One screw nut drives two scissors in a lifting rail through a pair of long bars. Design one bar. Datum: rail's middle, rear positive, heights from the bar's line of pull.

- 15 mm pins at -416 and +520, and a bush of 18 outside diameter at -156, where the nut pushes. All three on one line.
- The nut pushes the bar up to 50 forward with at most 17.4 kN. Either end pin may take 10.5 kN of it: the front one is pushed, the rear one pulled.
- With the lift down, a pin end at +468 leaves 7.8 above the line.
- A fixed block from -113 to -70 leaves 10 above the line.
- Floor 27 below the line; 13 free across the bar.
- Runs dry, indoors. 1600 a year.

This is a pull rod at one end and a push rod at the other, nearly a metre long, so I cut it from 12.7 S355 plate by laser and ream the eyes.

The rear part must pass under the pin end at +468 and the fixed block. It is 14 deep, 7 above the line, which clears the pin end by 0.8. It is only pulled: 10.5 kN on 14 x 12.7 is 59 MPa. The eye, 28 deep round a 15 hole, sees about 64 MPa.

The front part is pushed over 260 mm and has room, so it keeps the full 28 depth. Its buckling load is about 146 kN. Round the nut's bush the bar grows to 34, because that hole is 18 and takes the whole 17.4 kN.

Depth changes are rounded. The outline is symmetrical about the line of pull, so the force doesn't bend the bar. The eyes have a 0.5 lead-in for pins and bush, and the bar is zinc plated.

The part in CadQuery (millimetres):

```python
"""Tie bar."""

import math
import cadquery as cq

SHEET, PLATE, THICK, HEAVY = 3.42, 4.76, 6.35, 12.7  # stock thicknesses
LEAD_IN = 0.5
RAIL_H = 95
TRACK_T = 9.53
ROLLER_D = 35
PIN_D = 15
SADDLE_Z = RAIL_H - SHEET - THICK
LOW_PIN_Z, HIGH_PIN_Z = PLATE + TRACK_T + ROLLER_D / 2, SADDLE_Z - ROLLER_D / 2
LINK_L = 110
LINK_RISE = HIGH_PIN_Z - LOW_PIN_Z
LINK_SPAN = math.sqrt(LINK_L**2 - LINK_RISE**2)
SCISSOR_Y = 468
YOKE_Y = -156
TRUNNION_BORE = 18


def plate(corners, t):
    """A flat piece on z = 0, through corners (x, y, radius)."""
    piece = cq.Workplane("XY").polyline([(x, y) for x, y, r in corners]).close().extrude(t)
    for x, y, r in corners:
        piece = piece.edges(cq.selectors.NearestToPointSelector((x, y, t / 2))).fillet(r)
    return piece


def eyes(piece, d, spots):
    """Reamed, with a lead-in."""
    top = piece.faces(">Z").workplane(origin=(0, 0, 0))
    return top.pushPoints(spots).cskHole(d, d + 2 * LEAD_IN, 90)


TIE_EYES = [s * SCISSOR_Y + LINK_SPAN / 2 for s in (-1, 1)]


def make_tie_bar():
    """Deep where the yoke pushes the front scissor, slim where it pulls the rear one under that scissor's middle pin."""
    front, rear = TIE_EYES
    top = [
        (rear + 14, 14, 13),
        (rear - 16, 14, 10),
        (rear - 32, 7, 20),
        (YOKE_Y + 32, 7, 20),
        (YOKE_Y + 12, 17, 15),
        (YOKE_Y - 12, 17, 15),
        (YOKE_Y - 30, 14, 20),
        (front - 14, 14, 13),
    ]
    bar = plate(top + [(y, -z, r) for y, z, r in top[::-1]], HEAVY)
    bar = eyes(bar, PIN_D, [(y, 0) for y in TIE_EYES])
    return eyes(bar, TRUNNION_BORE, [(YOKE_Y, 0)])


result = make_tie_bar()
```
